- Air inlet screen in the nose of a pump robot. The radiator of a 110 kW engine breathes through it.
- Open area: at least 0.11 m². Nothing thicker than 16 mm may get through.
- Window to fill: 358 mm high, 690 mm wide at the bottom and 568 mm at the top, in a flat liner. The part lies against the liner's back.
- The liner stands in the nose's own opening, which is 20 mm larger than the window all round. The part goes in through it from the front with the liner, so it must lie inside it.
- Depth free behind the liner: 40 mm.
- Where the part stands off the liner at the window's sides, separate 1.9 mm plates, welded to the liner's back just outside the window, close the gap.
- An oval badge, 176 x 120 mm, is glued to its front, centred 179 mm above the window's lower edge.
- It must not drum or dent when branches push on it.
- 40 a year; rain and mud.

Much open area leaves little metal, and a flat perforated sheet of this size would be limp. So I fold it: two troughs, 18 mm deep, run across the full width. Their slanted walls stiffen the sheet, and the flat rib between them carries the badge. The troughs' open ends would let 18 mm through at the window's sides, so they need the four end plates on the liner.

The blank is 1.21 mm DC01, painted against rain and mud. Hexagonal holes, 14 mm across flats at 16 mm pitch, leave even webs of 2 mm. There are about 750 of them, or 0.13 m². Under the middle of the badge I leave the sheet whole, for the glue.

Hole centres stay 11.2 mm from each fold line, so the bends run through solid strips. The nearest tips of the hexagons still stand only about 2 mm from the bend, less than the 3.8 mm (two thicknesses plus the radius) that keeps a hole true. They may draw out a little, which does no harm in a screen: the holes are 14 mm across flats, and 16 mm is allowed. The edges reach 12 mm past the window at the sides and 14 mm at top and bottom, which gives a rim to weld and stays inside the nose's opening. Laser and press brake suit 40 a year.

The part in CadQuery (millimetres):

```python
"""Front mesh."""

import math
import cadquery as cq


def ring_of(count, diameter, start=0):
    return [(diameter / 2 * math.cos(a), diameter / 2 * math.sin(a)) for a in (math.radians(start + 360 * k / count) for k in range(count))]


MESH_T = 1.21
FOLD_RADIUS = 1.1  # inside radius over thickness
FRONT_WINDOW = ((345, 142), (284, 500))
FRONT_FOLDS, FRONT_TROUGH = (128, 176, 196, 262, 282, 360, 380, 446, 466, 514), 18
FRONT_MARGIN = 11.2
MESH_HOLE, MESH_PITCH = 14, 16
BADGE = (176, 120)
BADGE_V = 321


def perforation(pitch, v0, v1, half_width):
    """Staggered rows of hole centres between v0 and v1, within half_width(v) of the middle."""
    step = pitch * math.sin(math.radians(60))
    rows = int((v1 - v0) / step) + 1
    levels = [(v0 + v1 - (rows - 1) * step) / 2 + k * step for k in range(rows)]
    return [(u, v) for k, v in enumerate(levels) for u in ((n + k % 2 / 2) * pitch for n in range(-40, 41)) if abs(u) <= half_width(v)]


def half_width(trapezium, v):
    (u0, v0), (u1, v1) = trapezium
    return u0 + (u1 - u0) * (v - v0) / (v1 - v0)


def make_strip(start, end, setback0, setback1):
    """A flat strip between two folds, with its honeycomb; it stops short of each fold by the setback."""
    (v0, w0), (v1, w1) = start, end
    length = math.hypot(v1 - v0, w1 - w0)
    low, high = max(FRONT_MARGIN, FRONT_WINDOW[0][1] + 8 - v0), min(length - FRONT_MARGIN, FRONT_WINDOW[1][1] - 8 - v0)
    cells = perforation(MESH_PITCH, low, high, lambda v: half_width(FRONT_WINDOW, v0 + v) - 10)
    cells = [(u, v) for u, v in cells if w0 or w1 or math.hypot(u / (BADGE[0] / 2 - 8), (v0 + v - BADGE_V) / (BADGE[1] / 2 - 8)) > 1]

    bottom, top = setback0, length - setback1
    a, b = (half_width(FRONT_WINDOW, v0 + v * (v1 - v0) / length) + 12 for v in (bottom, top))
    cell = ring_of(6, MESH_HOLE / math.cos(math.pi / 6), 30)
    sketch = (
        cq.Sketch()
        .polygon([(-a, bottom), (a, bottom), (b, top), (-b, top), (-a, bottom)])
        .push(cells)
        .polygon(cell + cell[:1], mode="s")
    )
    plane = cq.Plane(origin=(0, v0, w0), xDir=(1, 0, 0), normal=(0, w0 - w1, v1 - v0))
    return cq.Workplane(plane).placeSketch(sketch).extrude(-MESH_T)


def make_bend(before, corner, after, radius, setback):
    """The bend at a corner of the side profile; radius is that of the front surface, negative in a hollow."""
    before, corner, after = (cq.Vector(*p) for p in (before, corner, after))
    d0, d1 = (corner - before).normalized(), (after - corner).normalized()
    n0, n1 = cq.Vector(-d0.y, d0.x), cq.Vector(-d1.y, d1.x)
    middle = (n0 + n1).normalized()
    p0, p1 = corner - d0 * setback, corner + d1 * setback
    q0, q1 = p0 - n0 * MESH_T, p1 - n1 * MESH_T
    centre = p0 - n0 * radius
    return (
        cq.Workplane("YZ")
        .moveTo(p0.x, p0.y)
        .threePointArc(centre + middle * radius, p1)
        .lineTo(q1.x, q1.y)
        .threePointArc(centre + middle * (radius - MESH_T), q0)
        .close()
        .extrude(half_width(FRONT_WINDOW, p1.x) + 12, both=True)
    )


def make_front_mesh():
    """Two troughs stiffen it; the rib between them carries the badge. It is 0.13 m2 open.
    y = 142 is the window's lower edge, and z = 0 the liner's back; the troughs go toward -z."""
    depths = [-FRONT_TROUGH * (k % 4 > 1) for k in range(len(FRONT_FOLDS))]
    edge = list(zip(FRONT_FOLDS, depths))
    inside = FOLD_RADIUS * MESH_T
    angle = math.atan2(FRONT_TROUGH, FRONT_FOLDS[2] - FRONT_FOLDS[1])
    radii = [-inside if w else inside + MESH_T for w in depths]
    setbacks = [0, *(abs(r) * math.tan(angle / 2) for r in radii[1:-1]), 0]

    mesh = make_strip(edge[0], edge[1], setbacks[0], setbacks[1])
    for k in range(1, len(edge) - 1):
        mesh = mesh.union(make_bend(edge[k - 1], edge[k], edge[k + 1], radii[k], setbacks[k]))
        mesh = mesh.union(make_strip(edge[k], edge[k + 1], setbacks[k], setbacks[k + 1]))
    return mesh


result = make_front_mesh()
```
